A motor's power lead lies along the top of the body and must turn down into it, sealed and safe against a pull. Datum: the body's flat top, and the middle of the wire slot; y runs rearward.

- Slot: 7.2 x 4 mm, for six cores of up to 1.5 mm that bend at a radius of 5.3.
- Lead: 7 mm across, arriving from the front. A hexagonal ferrule, 8 across flats and 4 long, is crimped on its jacket. At least 10 mm of jacket is to be cast in resin.
- Gasket: 16.4 x 10 x 0.8 round the slot, to be squeezed to 0.6.
- Two M2.5 x 12 screws at x = ±6.7, each on washers 5 mm across and 1.1 thick together, with 4 mm of thread to fill.
- Height available: 16 mm.
- 200 V, oil spray, IP55. 20,000 a year.

I make it a hollow block that is potted before it is fitted. Flame-rated, glass-filled PBT suits 200 V and moulds well with walls of 1.2 mm.

The block starts 18 mm ahead of the slot: 11 mm of jacket in resin, then room for the cores' bend. It is 19.5 x 27 mm and 10.8 high. The lead's axis is 4.5 mm up, which leaves 0.5 mm under the ferrule. The arched notch is 7.6 mm across, so the ferrule can't follow a pull.

The rim stands hard on the body. Bosses round the screws stop 0.6 mm short of it, and a lid must shape the resin round the slot to the same level as it sets. Together they set the gasket's squeeze. The screw seats are 6.9 mm up: 12 less 1.1 for washers and 4 for thread.

The notch's flanks lean by 4 degrees, so that the mould's halves close on each other there without rubbing. The roof falls to the sides and rear.

The model, in CadQuery:

```python
"""Power outlet. Its rim stands hard on the body, and its seal lies between its two screws.

z is 0 at the body's top, and y is 0 at the block's front end, 18 mm ahead of the wire slot's middle.
"""

from math import cos, radians, sin, tan
import cadquery as cq

LEAD = 0.5
MOULD_R = 0.4
GASKET_GAP = 0.6
CLEAR = {2: 2.2, 2.5: 2.9, 3: 3.4, 4: 4.5}
POWER_BLOCK = (19.5, 27)
POWER_CROWN = 10.8
POWER_EAVES = 9.2
POWER_RIDGE = 11
POWER_R = 1
POWER_EDGE = 0.5
POWER_SLOPE_FROM, POWER_STEP, POWER_SEAT, POWER_SCREW, POWER_LEAD, POWER_LEAD_HIGH, OUTLET_DRAFT = 15, 6.2, 6.9, (6.7, 18), 7, 4.5, 1
OUTLET_WALL = 1.2
POWER_BOSS_D = 6
RESIN_GAP = 0.3
NOTCH_LEAN = 4  # the flanks of the lead's notch, along which the mould's halves shut on each other
OUTLET_WASHER = (5, 2.7, 0.5)


def polar(radius, angle):
    return radius * cos(radians(angle)), radius * sin(radians(angle))


def lean(depth, angle):
    return depth * tan(radians(angle))


def discs(diameter, spots):
    return cq.Sketch().push(spots).circle(diameter / 2).reset()


def rounded(width, length, radius, spots):
    return cq.Sketch().push(spots).rect(width, length).reset().vertices().fillet(radius).reset()


def drafted(sketch, start, end, angle):
    """The sketch extruded from the level start to the level end, narrowing by the angle."""
    prism = cq.Workplane("XY").placeSketch(sketch).extrude(abs(end - start), taper=angle)
    if end < start:
        prism = prism.mirror("XY")
    return prism.translate((0, 0, start))


POWER_SPOTS = [(side * POWER_SCREW[0], POWER_SCREW[1]) for side in (-1, 1)]


def gabled(inset):
    """The power outlet's body under its roof, or the hollow at inset inside it."""
    width, length = POWER_BLOCK
    fall = (POWER_CROWN - POWER_EAVES) / (width - POWER_RIDGE) * 2
    top = POWER_CROWN - inset
    eaves = top - fall * (width - POWER_RIDGE / 2)
    foot = rounded(width - 2 * inset, length - 2 * inset, POWER_R, [(0, length / 2)])
    gable = (
        cq.Workplane("XZ")
        .polyline([(-width, 0), (width, 0), (width, eaves), (POWER_RIDGE / 2, top), (-POWER_RIDGE / 2, top), (-width, eaves)])
        .close()
        .extrude(-length)
    )
    block = drafted(foot, 0, POWER_CROWN, OUTLET_DRAFT).intersect(gable)
    block = (
        block.faces()
        .filter(lambda face: face.normalAt().z > 0.5)
        .edges()
        .filter(lambda edge: edge.Length() < length / 2 or abs(edge.Center().x) > POWER_RIDGE / 2 + 1)
        .fillet(POWER_EDGE)
    )
    slope = (
        cq.Workplane("YZ")
        .polyline([(POWER_SLOPE_FROM, top), (length, POWER_STEP + LEAD - inset), (length, 2 * top), (POWER_SLOPE_FROM, 2 * top)])
        .close()
        .extrude(width, both=True)
    )
    block = block.cut(slope)

    near = (POWER_SCREW[0] - 3 - inset, POWER_SLOPE_FROM - inset)
    for side in (-1, 1):  # the steps that the screws stand in
        step = rounded(length, length, 1 + inset, [(side * (near[0] + length / 2), near[1] + length / 2)])
        block = block.cut(drafted(step, POWER_CROWN, POWER_STEP - inset, OUTLET_DRAFT))
    if not inset:
        block = (
            block.edges()
            .filter(lambda edge: abs(edge.Center().z - POWER_STEP) < 0.01)
            .filter(lambda edge: abs(edge.Center().x) < near[0] + 1 or edge.Center().y < near[1] + 1)
            .fillet(MOULD_R)
        )
        block = block.union(drafted(discs(OUTLET_WASHER[0], POWER_SPOTS), POWER_STEP, POWER_SEAT, OUTLET_DRAFT))
    return block


def lead_notch():
    """An arch over the power lead, with leaning flanks that run into it at a tangent."""
    radius = POWER_LEAD / 2 + RESIN_GAP
    across, up = polar(radius, NOTCH_LEAN)
    spring = POWER_LEAD_HIGH + up
    foot = across + lean(spring, NOTCH_LEAN)
    return (
        cq.Workplane("XZ")
        .moveTo(-foot, 0)
        .lineTo(foot, 0)
        .lineTo(across, spring)
        .threePointArc((0, POWER_LEAD_HIGH + radius), (-across, spring))
        .close()
    )


def power_outlet_room():
    """The hollow with the lead's notch, less the screw bosses, which stop short of the foot to take the gasket"""
    bosses = drafted(discs(POWER_BOSS_D, POWER_SPOTS), POWER_STEP, GASKET_GAP, OUTLET_DRAFT)
    notch = lead_notch().extrude(2 * OUTLET_WALL, both=True)
    return gabled(OUTLET_WALL).cut(bosses).union(notch)


outlet = (
    gabled(0)
    .cut(power_outlet_room())
    .cut(drafted(discs(CLEAR[2.5], POWER_SPOTS), GASKET_GAP, POWER_SEAT, OUTLET_DRAFT))
)

result = outlet
```
